Background: an aquarium lamp's head hangs below a flat arm and slides along it. This piece sits on the head's roof and gives the arm its seat. The datum is the stud's axis at the roof's top face; y points to the rear, along the arm.

- Roof: 4 mm aluminium, with a 9 mm hole on the axis and 4.5 mm holes at x = ±12.5 mm.
- An M8 stud comes up through the middle and must be fixed in this piece. Two M4 x 12 screws also come from below. Water mustn't follow the screws down.
- Arm: 35 mm wide, 6 mm thick, slotted 8.5 mm. The head must stay square to it within 1° while sliding.
- A fan guard reaches 2 mm above the roof. The arm passes over it and needs at least 10 mm of air there.
- The guard leaves free x = ±22 mm, and y back from -18.5 mm.
- Moments from a knock: 8.7 N m sideways, 5.8 N m fore and aft.
- 10,000 a year.

I saw the block from flat 6063-T6 bar, mill and tap it, and anodise it. It is 40 mm across the arm and 35 mm along it, inside the space that the guard leaves.

The arm's seat is 15 mm above the roof. That puts 13 mm of air between arm and guard, and gives the M8 stud nearly two diameters of thread.

The M4 holes are blind: tapped 10 mm and drilled 12 mm, with 3 mm of metal left above them, so water can't reach those screws from the seat. Through a 4 mm roof the screws reach 8 mm into the thread.

Water could still creep under the block to the holes in the roof, or run down the stud's thread, as the M8 hole goes right through. So a bead of adhesive sealant goes under the block, round all three holes, and the stud is set in thread locker, which fills its thread and keeps it from turning.

Cheeks 2.5 mm high stand either side of a groove 35.3 mm wide. The 0.3 mm of play over 35 mm of length lets the head turn by 0.5° at most. The seat also bears on the arm's full width, so the sideways moment needs 8.7 / 0.0175 = 500 N from the stud.

The part in CadQuery (millimetres):

```python
"""Mount block."""

import cadquery as cq

RUN_OUT = 2
CORE = {3: 2.5, 4: 3.3, 6: 5, 8: 6.8}  # tap drills
ARM_W = 35
MOUNT_H = 15
STUD_D = 8
MOUNT_SCREW_X, MOUNT_TAP = 12.5, 10
GUIDE_W = ARM_W + 0.3
MOUNT_W, CHEEK_H = 40, 2.5  # the groove between the cheeks keeps the head square to the arm
UP = (True, True, False)


def tap_blind(body, places, size, depth):
    return (
        body.pushPoints(places)
        .circle(CORE[size] / 2)
        .cutBlind(depth + RUN_OUT)
        .pushPoints(places)
        .circle(size / 2)
        .cutBlind(depth)
    )


block = (
    cq.Workplane("XY")
    .box(MOUNT_W, ARM_W, MOUNT_H + CHEEK_H, centered=UP)
    .cut(cq.Workplane("XY", origin=(0, 0, MOUNT_H)).box(GUIDE_W, ARM_W, CHEEK_H, centered=UP))
    .pushPoints([(0, 0)])
    .circle(STUD_D / 2)  # M8
    .cutThruAll()
)
block = tap_blind(block, [(side * MOUNT_SCREW_X, 0) for side in (-1, 1)], 4, MOUNT_TAP)

result = block
```
